In a wearable arm support, a spliced cord eye turns on a short post at each end of the cord. This part closes the post and keeps the eye on it.

- Datum: the post's end face, on its axis.
- The post is 8 mm thick and has an M4 thread, usable for 6.5 mm.
- The eye lies round a grooved thimble, 18 mm across, with bushes whose flanges are 15 mm across. The stack ends 0.2 mm below the datum and must stay free to turn.
- A leather cover lies 5.5 mm above the datum and 13.5 mm from the axis.
- Load: the cord pulls 440 N across the post, and about 14 N along it.
- Cord and leather must not meet sharp edges.
- Four for each support, 1,600 a year, outdoors.

With only 14 N along the post, strength does not matter here. What matters is that the cord cannot climb out of its groove, and that nothing stands out under the leather.

The cap is a plain disc, 19 mm across, so it reaches 0.5 mm past the thimble all round. It clamps on the post's end face, and the 0.2 mm below it leaves the eye free.

A countersunk M4 screw keeps the top flush. The countersink is 9 mm wide and 2.25 mm deep, so a thickness of 3 mm leaves 0.75 mm of straight hole under it. An M4 x 8 screw then gets 5 mm of thread. It goes in with medium thread lock, because the eye rubs under the cap at every lift of the arm, and a cap that works loose would let the loaded cord off its post. The cap stays 2.5 mm below the leather, and a 0.8 mm chamfer takes off its upper edge.

At 1,600 a year it is turned, drilled and countersunk from 6061-T6 bar in one set-up, then tumbled and anodised.

The part in CadQuery (millimetres):

```python
"""Cord cap."""

import cadquery as cq

CLEAR = {3: 3.4, 4: 4.5}
SINK = {3: 6.8, 4: 9}  # for ISO 10642 heads
CORD_CAP_D = 19
CORD_CAP_T = 3

d = 4

disc = (
    cq.Workplane("XY")
    .circle(CORD_CAP_D / 2)
    .extrude(CORD_CAP_T)
    .faces(">Z")
    .edges()
    .chamfer(0.8)
    .faces(">Z")
    .workplane(origin=(0, 0, CORD_CAP_T))
    .cskHole(CLEAR[d], SINK[d], 90)
)

result = disc
```
